Beside the rear service doorway of a robot cell we need the post on the closing side. It stands on a steel skid 112 mm above the floor and ends level with the roof frame at 2,290. Wall rails 50 mm deep join it on the side away from the doorway, and a 50 mm head rail on the doorway side at 2,265.

Its inner face carries three items, all on the centre line at heights above the floor: a magnetic door lock, M5 at 1,115 and 1,185; a wire spool of 16.5 kg whose middle is 78 mm off the face, M6 at 1,495 and 1,605; and a conduit clamp, M5 at 1,928 and 1,972. The lock can pull 500 N square to the wall.

A 10 mm cable must pass from inside the head rail to a control box 65 mm beside the post, at 1,330, out of anyone's reach. We build 60 cells a year.

The cable decides the form: a hollow post is its own conduit. I use 50 × 50 × 3 S235 tube, sawn to 2,178 mm, flush with the 50 mm rails. A 20 mm hole on the doorway side at 2,265 opens into the head rail. Another on the far side at 1,330 lets the cable out to the control box. Both take a rubber grommet with a 15 mm bore. Between post and box 65 mm of the cable would lie open to a hand inside the cell, so a deburred steel tube, 22 × 3, goes over it there before the box is fitted. It is 62 mm long: the grommet's collar takes 2 mm of the gap, and 1 mm is left for fitting. Being wider than the post's 20 mm hole, it can't be pushed past the soft grommet into the post and bare the cable. At its other end the box must stop it likewise, so I ask the box's designer for a cable hole of 20 mm at most.

The lock's 500 N acts 1,038 mm up. Counting only the post's two ends as held, that makes 500 × 1.038 × 1.14 / 2.178 = 272 N m, under 40 MPa. The spool, 103 mm from the post's axis, adds only about 17 N m.

Six screws land on a closed tube, so the inner face has holes for blind rivet nuts: four for M5 and two for M6. They are countersunk so that the fittings sit flat.

The model, in CadQuery:

```python
"""Latch post, upright along Z. The origin is at its mid-length, 1,201 mm above the floor; the inner face looks toward -Y, and the doorway side toward -X."""

import cadquery as cq

TOP = 2290
TAB, SKID = 12, 100  # anchor tabs, and the skid's square tube on them
DECK = TAB + SKID
POST = 50
WALL = 3
MID = (DECK + TOP) / 2
HEAD_Z = TOP - POST / 2
GROMMET_HOLE = 20
STATION_ZS = (1330, 1560)
WIRE_CLEAT_Z = 1950
CLEAT_SCREWS = (-22, 22)
RIVET_NUT = {5: (7, 9, 11, 5.5), 6: (9, 11, 13, 6.5)}  # for the tubes' thin walls: hole, countersunk head, length as set, and of its thread


def both(size):
    return (-size / 2, size / 2)


LATCH_Z = 1150
LATCH_SCREWS = both(70)
SPOOL_Z = 1550
SPOOL_SCREWS = both(110)


def make_latch_post():
    length = TOP - DECK
    bore = cq.Workplane("XY").box(POST - 2 * WALL, POST - 2 * WALL, length).edges("|Z").fillet(0.5 * WALL)
    post = cq.Workplane("XY").box(POST, POST, length).edges("|Z").fillet(1.5 * WALL).cut(bore)

    # rivet nuts in the inner face, by their height above the floor
    inner_face = cq.Workplane("XZ", origin=(0, -POST / 2, -MID))
    m5_zs = [LATCH_Z + z for z in LATCH_SCREWS] + [WIRE_CLEAT_Z + z for z in CLEAT_SCREWS]
    m6_zs = [SPOOL_Z + z for z in SPOOL_SCREWS]
    for size, zs in ((5, m5_zs), (6, m6_zs)):
        hole, head = RIVET_NUT[size][:2]
        post = post.copyWorkplane(inner_face).pushPoints([(0, z) for z in zs]).cskHole(hole, head, 90, depth=2 * WALL)

    # The cable leaves by the hole toward +X; from its grommet to the control box a loose steel tube, 22 x 3 and 62 long, covers it.
    return (
        post
        .copyWorkplane(cq.Workplane("ZY", origin=(-POST / 2, 0, HEAD_Z - MID)))
        .hole(GROMMET_HOLE, 2 * WALL)
        .copyWorkplane(cq.Workplane("YZ", origin=(POST / 2, 0, STATION_ZS[0] - MID)))
        .hole(GROMMET_HOLE, 2 * WALL)
    )


result = make_latch_post()
```
